The lower heating lamp on each side of the print bed looks out through a slanted opening in its housing. We need a frame for that opening which covers the lamp's two ends, where its seals are, and leaves the light's way to the bed free.

Sizes are from the bed's middle, at the deck's top. The bed reaches 82.5 mm to the side. The lamp is a tube 11 mm thick, parallel to the bed's edge, 152 mm out and 76 mm up. Its seals begin 110 mm either side of its middle. Two stainless end plates, 246 mm apart inside, carry the frame. Their slanted edge runs from 112 mm out, 97 mm up, to 156 mm out, 41 mm up, and the frame lies just inside it.

It carries nothing. It sits in nitrogen at about 175 °C, 16 mm from the axis of a 200 W lamp. At two per printer we need 3,000 a year.

A flat frame is enough: 58 × 246 mm, laser-cut from 1 mm 304 sheet, welded between the end plates and passivated. Stainless steel takes the lamp's heat bare, and it welds to the stainless plates.

The width of 58 mm fits the plates' slanted edge, which is 71 mm long. The length fills the space between them.

The window is 42 × 218 mm with R2 corners. Seen across the lamp, all direct light from the tube to the bed crosses the frame within about 11 mm of its middle line, so a window reaching 21 mm each way doesn't narrow it. Lengthwise the window ends 109 mm from the middle, where the outermost light crosses the frame, and 14 mm of sheet covers each seal. A window only 190 mm long would leave 28 mm of sheet in front of each end of the lamp. This is too much: seen from the bed's front and rear edges, 82.5 mm from the middle, it would hide about the last 13 mm of tube before each seal. The filament is cold over its middle 100 mm, so that its ends heat just these edges.

The part in OpenSCAD (millimetres):

```openscad
// Lamp mask, drawn flat about its own middle, with y along the lamp and z = 0 on the face toward the bed.
// In place, the middle of that face is 137 out from the bed's middle and 67.5 above the deck, and the frame leans 52 degrees.

$fn = 96;

LINER_T = 1;
BANK_HALF = 123;
MASK_W = 58;
eps = 0.1;

module oblong(width, height, radius) {
    offset(r = radius)
        square([width - 2 * radius, height - 2 * radius], center = true);
}

linear_extrude(LINER_T)
    difference() {
        square([MASK_W, 2 * BANK_HALF], center = true);
        oblong(MASK_W - 16, 2 * BANK_HALF - 28, 2);  // ends 1 mm before the lamp's seals
    }
```
